In a robot's closed elbow, a 3 kg motor rides on a sliding saddle so that its belt can be fitted and tightened, and this bracket guides the saddle and ties it to the housing. With the motor's mounting face as z = 0 and its shaft as the origin, x pointing away from the driven pulley, the saddle is 81.9 mm wide and 10 thick, has M5 clamp threads at (17, ±36), and carries a 20 mm wide lug at x 31 to 40, z 10 to 20, whose M5 jack screw pushes toward −x at z 13.5 with its tip at x 20; the 19 mm shaft passes through, and all this travels from −9 to +3 mm. The housing offers two pads at x −17.7, with M5 threads at y ±49, z 4 and 4 mm pin holes at y ±49, z 12.5; belt pull is 170 N at peak, besides pretension, and 300 are needed a year.

The bracket must hold the shaft parallel to the driven pulley while the saddle slides, so guide faces and feet are milled together from 6061 plate. At 300 a year a casting would still need all those cuts.

Two posts stand 82 mm apart and guide the saddle with 0.1 mm of play. A 7 mm web joins them over the saddle. Its three slots allow the full 12 mm of travel: 22 mm wide for the shaft, 5.5 mm for the two clamp screws.

A notch in the web's edge has its floor at x 20. The jack screw bears there and pushes the motor outward, so one screw tightens the belt while the clamp screws wait in their slots.

Each post is 26 mm high and has an M5 screw through its length. A round pin and a diamond pin in the feet bring the bracket back to the same place after service.

The model, in FreeCAD:

```python
"""Motor bracket."""

import math
import FreeCAD as App
import Part
from FreeCAD import Vector

CLEAR = {3: 3.4, 4: 4.5, 5: 5.5, 6: 6.6, 8: 9, 10: 11, 12: 13.5}
DRILL_POINT = 140
SMALL_DOWEL = (4, 10)
MOTOR_FRAME, MOTOR_SHAFT = 80, 19
SADDLE_X = 132
SADDLE_T = 10
SADDLE_HALF = 41
SADDLE_LUG, SADDLE_SPOTS = (31, 10, 10), [(17, -36), (17, 36)]  # underside, half width and reach of the lug for the jack screw; two clamp screws
BRACKET_Y, BRACKET_POST, BRACKET_WEB = 50, (26, 13), 7  # its feet; height and width of its posts; thickness of its slotted web
BRACKET_SCREW_X = 136
BRACKET_DOWEL_X = 144.5
BRACKET_SCREW_Z = 49
JACK = (5, 20)  # thread and length of the jack screw
BELT_PITCH = 5
MOTOR_4_TEETH = 25
PULLEY_4_TEETH = 40
BELT_TEETH = {4: 60, 5: 120, 6: 180}
SLACKEN, TIGHTEN = 9, 3  # motors 4 to 6 slide so far toward their reducers, to pass the belt over the flanges, and so far back


def pitch_r(teeth):
    return teeth * BELT_PITCH / math.tau


def belt_span(first, second, teeth):
    """The distance between two pulleys that a belt of so many teeth needs."""
    step, span = pitch_r(first) - pitch_r(second), teeth * BELT_PITCH / 4
    for _ in range(20):
        slant = math.asin(step / span)
        span = ((teeth - (first + second) / 2) * BELT_PITCH / 2 - step * slant) / math.cos(slant)
    return span


BELT_4_SPAN = belt_span(PULLEY_4_TEETH, MOTOR_4_TEETH, BELT_TEETH[4])
BRACKET_SLOT = MOTOR_SHAFT + 3
BRACKET_FOOT = BRACKET_Y - BELT_4_SPAN


def prism(corners, low, high):
    """A prism on a polygon of (x, y, radius), its corners rounded."""
    points = [Vector(x, y, low) for x, y, _ in corners]
    arcs = []
    for i, here in enumerate(points):
        radius = corners[i][2]
        a = (points[i - 1] - here).normalize()
        b = (points[(i + 1) % len(points)] - here).normalize()
        half = a.getAngle(b) / 2
        reach = radius / math.tan(half)
        middle = here + (a + b).normalize() * (radius / math.sin(half) - radius)
        arcs.append((here + a * reach, middle, here + b * reach))
    edges = []
    for (start, middle, end), following in zip(arcs, arcs[1:] + arcs[:1]):
        edges.append(Part.Arc(start, middle, end).toShape())
        edges.append(Part.LineSegment(end, following[0]).toShape())
    return Part.Face(Part.Wire(edges)).extrude(Vector(0, 0, high - low))


def belt_slot(at, wide):
    """It lets a motor slide along x, to take its belt and to tighten it."""
    x1, x2, y, r, z = at[0] - SLACKEN, at[0] + TIGHTEN, at[1], wide / 2, SADDLE_T
    edges = [
        Part.LineSegment(Vector(x1, y - r, z), Vector(x2, y - r, z)).toShape(),
        Part.Arc(Vector(x2, y - r, z), Vector(x2 + r, y, z), Vector(x2, y + r, z)).toShape(),
        Part.LineSegment(Vector(x2, y + r, z), Vector(x1, y + r, z)).toShape(),
        Part.Arc(Vector(x1, y + r, z), Vector(x1 - r, y, z), Vector(x1, y - r, z)).toShape(),
    ]
    return Part.Face(Part.Wire(edges)).extrude(Vector(0, 0, BRACKET_WEB))


def bracket_outline():
    """The web, with a notch on whose floor the jack screw bears."""
    (high, wide), jack, notch = BRACKET_POST, MOTOR_FRAME / 2 - JACK[1], SADDLE_LUG[1] + 4
    top, low, side = SADDLE_SPOTS[0][0] + TIGHTEN + 7, -SLACKEN - BRACKET_SLOT / 2 - 7, SADDLE_HALF + wide
    half = [
        (jack, notch, 3.5),
        (top, notch, 2),
        (top, SADDLE_HALF + 2, 4),
        (BRACKET_FOOT + high, SADDLE_HALF + 2, 3.5),
        (BRACKET_FOOT + high, side, 1),
        (BRACKET_FOOT, side, 1),
        (BRACKET_FOOT, SADDLE_HALF - 4, 3.5),
        (low, SADDLE_HALF - 4, 4),
    ]
    return half + [(x, -y, r) for x, y, r in half[::-1]]


def bracket_posts():
    high, wide = BRACKET_POST
    x1, x2 = BRACKET_FOOT, BRACKET_FOOT + high
    y1, y2 = SADDLE_HALF, SADDLE_HALF + wide
    return [[(x1, side * y1, 1), (x2, side * y1, 1), (x2, side * y2, 1), (x1, side * y2, 1)] for side in (-1, 1)]


def bracket_slots():
    return [belt_slot((0, 0), BRACKET_SLOT)] + [belt_slot(at, CLEAR[5]) for at in SADDLE_SPOTS]


def bracket_holes():
    """Clearance holes for the screws and blind holes for the dowels, all along x."""
    along = Vector(1, 0, 0)
    r, depth = SMALL_DOWEL[0] / 2, SMALL_DOWEL[1] / 2 + 3
    point = r / math.tan(math.radians(DRILL_POINT / 2))
    holes = []
    for y in (-BRACKET_SCREW_Z, BRACKET_SCREW_Z):
        screw = Vector(BRACKET_FOOT, y, BRACKET_SCREW_X - SADDLE_X)
        holes.append(Part.makeCylinder(CLEAR[5] / 2, BRACKET_POST[0], screw, along))
        dowel = Vector(BRACKET_FOOT, y, BRACKET_DOWEL_X - SADDLE_X)
        bore = Part.makeCylinder(r, depth, dowel, along)
        holes.append(bore.fuse(Part.makeCone(r, 0, point, dowel + along * depth, along)))
    return holes


bracket = prism(bracket_outline(), SADDLE_T, SADDLE_T + BRACKET_WEB)
for corners in bracket_posts():
    bracket = bracket.fuse(prism(corners, -1, SADDLE_T))
bracket = bracket.removeSplitter()
for cutter in bracket_slots() + bracket_holes():
    bracket = bracket.cut(cutter)

result = bracket.removeSplitter()
Part.show(result)
```
